- Under a delivery drone's hub, this part carries the battery on top and the winch below.
- Datum: centre of the aircraft, x right, y to the tail.
- Hung from four M3 bolts at x ±72.5, y ±102.
- Winch housing: flat against the underside, 116 mm wide in y, with M3 screws at x −74 and 88, y ±51. Two 25 × 1.2 mm safety straps at x ±57 run round it.
- Battery: 130 × 138 mm, 1.4 kg, centred at y 5, slid out at the tail. Two 20 mm straps at x ±28 hold it down.
- Camera bracket: two M3 bolts at x ±25, y −99.
- The legs leave 210 mm of width.
- Worst pull from the winch: 125 N down.
- Outdoors; 25 a year.

The interfaces lie on two parallel faces, so a flat plate does the job: 3 mm phenolic laminate, 188 × 216 mm, routed from one face.

- **Strength.** 125 N hangs 51 mm inside the bolt rows: 62.5 × 51 = 3,190 N mm. Between the windows 92 mm of width is left, with a section modulus of 138 mm³. That makes 23 MPa even if the housing adds no stiffness, which is low for this laminate.
- **Battery straps.** They can't run under the tray, because the housing lies there. Each end gets two slots 8 mm apart, and the strap loops round the 4 mm web between them, beyond the housing's edge.
- **Safety straps.** Four 29 × 4 mm slots at y ±58.6 let the webbing drop straight down the housing's sides.
- **Windows.** Four openings of 48 × 38 mm save about 30 g. Their 8 mm corners avoid sharp notches.

The model, in CadQuery:

```python
"""Battery tray."""

import cadquery as cq

BOTH = (-1, 1)
M3_CLEAR = 3.2
RAIL_X = 82
TRAY = (188, 216)
TRAY_T = 3
TRAY_CLAMP_Y = 102
TRAY_CLAMP_BOLT = 9.5
BATTERY = (130, 138, 35)
BATTERY_Y = 5
PACK_STRAP_X, PACK_STRAP_W, SLOT_W, SLOT_STEP = 28, 20, 4, 8
STRAP_X = 57
STRAP_W = 25
STRAP_T = 1.2
BELLY_W = 116
BELLY_SCREWS = [(x, s * 51) for x in (-74, 88) for s in BOTH]
GIMBAL_BOLTS = [(s * 25, -99) for s in BOTH]

TRAY_BOLTS = [(a * (RAIL_X - TRAY_CLAMP_BOLT), b * TRAY_CLAMP_Y) for a in (1, -1) for b in BOTH]

tray = (
    cq.Workplane("XY")
    .box(*TRAY, TRAY_T, centered=(True, True, False))
    .edges("|Z")
    .fillet(5)
)

strap_slots = (
    cq.Workplane("XY")
    .rarray(2 * STRAP_X, BELLY_W + STRAP_T, 2, 2)
    .slot2D(STRAP_W + SLOT_W, SLOT_W)
    .extrude(TRAY_T)
)
tray = tray.cut(strap_slots)

for out in (0, SLOT_STEP):
    pack_slots = (
        cq.Workplane("XY", origin=(0, BATTERY_Y, 0))
        .rarray(2 * PACK_STRAP_X, BATTERY[1] + STRAP_T + 2 * out, 2, 2)
        .slot2D(PACK_STRAP_W + SLOT_W, SLOT_W)
        .extrude(TRAY_T)
    )
    tray = tray.cut(pack_slots)

windows = (
    cq.Workplane("XY")
    .rarray(64, 52, 2, 2)
    .rect(48, 38)
    .extrude(TRAY_T)
    .edges("|Z")
    .fillet(8)
)
tray = tray.cut(windows)

result = (
    tray.faces(">Z")
    .workplane(origin=(0, 0, TRAY_T))
    .pushPoints(TRAY_BOLTS + BELLY_SCREWS + GIMBAL_BOLTS)
    .hole(M3_CLEAR)
)
```
